- What it does: carries a vertical idler roller at a conveyor's corner, which steers skids that arrive crooked.
- Base: steel plate, 8 thick, with a 12 mm hole. The plate lies flat on a beam, so nothing may stick out below. Datum is the plate's top.
- Roller: polyamide, bore 20, height 32, its underside at 20. It must spin freely.
- Above the roller: an M10 × 20 bolt with a washer 30 wide and 2.5 thick.
- A cover sheet between heights 14 and 16 has a 32 mm hole round the post.
- Load: 5,000 N sideways at the roller's mid-height, from any direction.
- Indoors, no regular greasing. Quantity: 160 a year.

A round part with a shoulder and a thread is a simple bar job: S235, which also welds to the plate.

A short pilot, 11.8 in diameter and 7 long, centres the post in the plate and stays 1 mm inside it. The collar is 28 in diameter, 2 mm clear of the cover all round, and 20 high to set the roller's level. At its foot the load gives 5,000 × 36 = 180 Nm, or 84 MPa.

The pin is 19.7 for a free fit in the roller. At its root the lever is 16, so 80 Nm and 107 MPa. The M10 thread is 22 deep, and its drill point ends above the collar, so that root section is solid. The pin stands 32.5 high, which leaves the roller 0.5 mm of end play when the washer is tight. Post and plate are zinc plated together.

CAD program (build123d, mm):

```python
"""Entry post."""

from build123d import *

PITCH = {4: 0.7, 5: 0.8, 6: 1, 8: 1.25, 10: 1.5, 12: 1.75, 16: 2}
SLIP = 0.04  # play of a shaft in its hub
LEAD_IN = 1
BED_W = 940
BED_Z = 230
BEAM_H = 145
BEAM_T = 5
WEB_Y = BED_W / 2
BEAM_TOP = BED_Z + BEAM_H
INNER_Y = WEB_Y - BEAM_T
ROLLER_Z = BED_Z + 116
SKID_TRACK = 800
TREAD_D, TREAD_W, CORE_D = 125, 60, 110
TREAD_Y = SKID_TRACK / 2
SHAFT_D = 30
SHAFT_FLATS = 24
SHIM = (13, SHAFT_FLATS, 1)  # a shim washer's bore, outside diameter and thickness; not used on this post
SHAFT_END = INNER_Y - SHIM[2]
BEARING_GRIP = 0.02
TREAD_GRIP = 0.1
TUBE_D, TUBE_WALL, TUBE_L = 42.4, 4, 816
SEAT_D, SEAT_L, SEAT_GRIP = 42, 44, 0.06
BEARING_D = 62
BEARING_SEAT = 15
SPIGOT_D, PILOT_D, PILOT_L = 75, 50, 4
DISC_D = 154
DISC_T = 6
DISC_RIM = 4
PULLEY_D = 85.2
PULLEY_BORE = 44
LANE_W = 32
SIDE_DISC_T = 3
LANE_ZS = (0, LANE_W + SIDE_DISC_T)
MOTOR_SHAFT_D = 25
GUARD_T = 2
GUARD_TOP = ROLLER_Z + 53
POST_D = 14
POST_H = GUARD_TOP - GUARD_T - BEAM_TOP
ENTRY_D = 80
ENTRY_H = 32
ENTRY_Z = GUARD_TOP + 4
ENTRY_PIN_D = 20
ENTRY_T = 8
ENTRY_PILOT_D = 12
AXLE_D = 40
AXLE_END = 110
PILLOW_X = 75
INSERT_BACK = 19
WHEEL_END, SLEEVE_D = TREAD_W / 2 + 1, 46
STUB_D = 35
STUB_L = 58
AXLE_SHOULDER = 140
HUB_D = 58
HUB_L = 60
HUB_FLANGE_T = 10
CARDAN_D = 90
CARDAN_PILOT = 47
Z = Vector(0, 0, 1)
ON_BASE = (Align.CENTER, Align.CENTER, Align.MIN)


def outside(d, z0, z1, edge=LEAD_IN):
    """Radius and height along a chamfered diameter."""
    return [(d / 2 - edge, z0), (d / 2, z0 + edge), (d / 2, z1 - edge), (d / 2 - edge, z1)]


def inside(d, z0, z1, edge=LEAD_IN):
    """Radius and height along a bore with a lead-in at each mouth."""
    return [(d / 2 + edge, z0), (d / 2, z0 + edge), (d / 2, z1 - edge), (d / 2 + edge, z1)]


def hub_bore(z0):
    """Tube socket, shaft way and bearing seat."""
    socket, mouth = TUBE_L / 2 - TREAD_Y, TREAD_W / 2 + DISC_T
    return [*inside(SEAT_D, z0, 0)[:2], (SEAT_D / 2, socket), (18, socket), (18, BEARING_SEAT - 3), (27, BEARING_SEAT - 3), (27, BEARING_SEAT), ((BEARING_D - BEARING_GRIP) / 2, BEARING_SEAT),
            *inside(BEARING_D - BEARING_GRIP, 0, mouth, 0.8)[2:]]


def hub_outside(pilot_d, pilot_l):
    half = TREAD_W / 2
    return [*outside(pilot_d, -half - pilot_l, 0, 0.5)[:2], (pilot_d / 2, -half), *outside(CORE_D, -half, half, 0.5), (SPIGOT_D / 2 - 0.05, half), *outside(SPIGOT_D - 0.1, 0, half + DISC_T, 0.5)[2:]]


COLLAR_H = ENTRY_Z - BEAM_TOP - ENTRY_T
TUBE_END = [(TUBE_D / 2, TUBE_L / 2 - SEAT_L - 1), ((SEAT_D + SEAT_GRIP) / 2, TUBE_L / 2 - SEAT_L), ((SEAT_D + SEAT_GRIP) / 2, TUBE_L / 2 - 2), (SEAT_D / 2 - 0.25, TUBE_L / 2)]
SLEEVE_L = PILLOW_X - INSERT_BACK - WHEEL_END
PROFILE = {  # outside and inside of each turned piece
    "drive hub": (hub_outside(PILOT_D - 0.1, PILOT_L), hub_bore(-TREAD_W / 2 - PILOT_L)),
    "guide hub": (hub_outside(SPIGOT_D - 0.1, DISC_T), hub_bore(-TREAD_W / 2 - DISC_T)),
    "flange disc": ([(DISC_D / 2, 0), (DISC_D / 2, DISC_RIM), (TREAD_D / 2, DISC_T)], [(SPIGOT_D / 2 + 0.15, 0), *inside(SPIGOT_D + 0.3, 0, DISC_T)[2:]]),
    "steel tread": (outside(TREAD_D, -TREAD_W / 2, TREAD_W / 2), inside(CORE_D - TREAD_GRIP, -TREAD_W / 2, TREAD_W / 2)),
    "roller shaft": (outside(SHAFT_D - SLIP, -SHAFT_END, SHAFT_END, 0.4), []),
    "roller tube": ([*[(r, -z) for r, z in TUBE_END[::-1]], *TUBE_END], [(TUBE_D / 2 - TUBE_WALL, s * TUBE_L / 2) for s in (-1, 1)]),
    "roller pulley": ([*outside(PULLEY_D, 0, LANE_W, 0.5), (PILOT_D / 2 - 0.05, LANE_W), *outside(PILOT_D - 0.1, 0, LANE_ZS[1] + PILOT_L, 0.5)[2:]],
                      [*inside(PILOT_D, 0, 0, 0.5)[:2], (PILOT_D / 2, PILOT_L + 1), (PULLEY_BORE / 2, PILOT_L + 1), *inside(PULLEY_BORE, 0, LANE_ZS[1] + PILOT_L, 0.5)[2:]]),
    "motor pulley": (outside(PULLEY_D, 0, LANE_W, 0.5), inside(MOTOR_SHAFT_D, 0, LANE_W, 0.5)),
    "wheel core": ([*outside(60, -WHEEL_END, 0, 0.5)[:2], (30, -TREAD_W / 2), *outside(CORE_D, -TREAD_W / 2, TREAD_W / 2, 0.5), (30, TREAD_W / 2), *outside(60, 0, WHEEL_END, 0.5)[2:]], inside(AXLE_D, -WHEEL_END, WHEEL_END)),
    "wheel sleeve": (outside(SLEEVE_D, 0, SLEEVE_L, 0.5), inside(AXLE_D + 0.2, 0, SLEEVE_L, 0.5)),
    "idle axle": (outside(AXLE_D - SLIP, -AXLE_END, AXLE_END), []),
    "driven axle": ([*outside(AXLE_D - SLIP, -AXLE_END, AXLE_SHOULDER, 0.5), ((STUB_D - SLIP) / 2, AXLE_SHOULDER), *outside(STUB_D - SLIP, 0, AXLE_SHOULDER + STUB_L)[2:]], []),
    "flange hub": ([*outside(HUB_D, 0, 0)[:2], (HUB_D / 2, HUB_L - HUB_FLANGE_T), *outside(CARDAN_D, HUB_L - HUB_FLANGE_T, HUB_L), ((CARDAN_PILOT - SLIP) / 2, HUB_L), *outside(CARDAN_PILOT - SLIP, 0, HUB_L + 2, 0.5)[2:]], inside(STUB_D, 0, HUB_L + 2, 0.6)),
    "guard post": (outside(POST_D, 0, POST_H, 0.5), []),
    "entry post": ([*outside(ENTRY_PILOT_D - 0.2, -7, 0, 0.5)[:2], (ENTRY_PILOT_D / 2 - 0.1, 0), *outside(28, 0, COLLAR_H, 0.5), (ENTRY_PIN_D / 2 - 0.15, COLLAR_H), *outside(ENTRY_PIN_D - 0.3, 0, COLLAR_H + ENTRY_H + 0.5)[2:]], []),
    "entry roller": ([*outside(ENTRY_D, 0, 0, 2)[:2], *outside(ENTRY_D, 0, ENTRY_H, 5)[2:]], inside(ENTRY_PIN_D, 0, ENTRY_H)),
}


def turn(outer, inner=()):
    """Revolves the half section between two profiles about Z."""
    back = list(inner)[::-1] or [(0, outer[-1][1]), (0, outer[0][1])]
    with BuildSketch(Plane.XZ) as half:
        Polygon(*outer, *back, align=None)
    revolve(half.sketch, Axis.Z)


def rods(points, way, d, length, mode=Mode.ADD):
    with Locations(*[Plane(p, z_dir=way) for p in points]):
        Cylinder(d / 2, length, align=ON_BASE, mode=mode)


def holes(points, way, d, depth):
    if points:
        rods(points, way, d, depth, Mode.SUBTRACT)


def blind_threads(points, way, d, depth):
    """Tapped holes, drilled three pitches deeper."""
    core, deep = (d - PITCH[d]) / 2, depth + 3 * PITCH[d]
    holes(points, way, d, depth)
    holes(points, way, 2 * core, deep)
    with Locations(*[Plane(Vector(p) + way * deep, z_dir=way) for p in points]):
        Cone(core, 0, 0.6 * core, align=ON_BASE, mode=Mode.SUBTRACT)


with BuildPart() as post:
    turn(*PROFILE["entry post"])
    blind_threads([(0, 0, COLLAR_H + ENTRY_H + 0.5)], -Z, 10, 22)

result = post.part
```
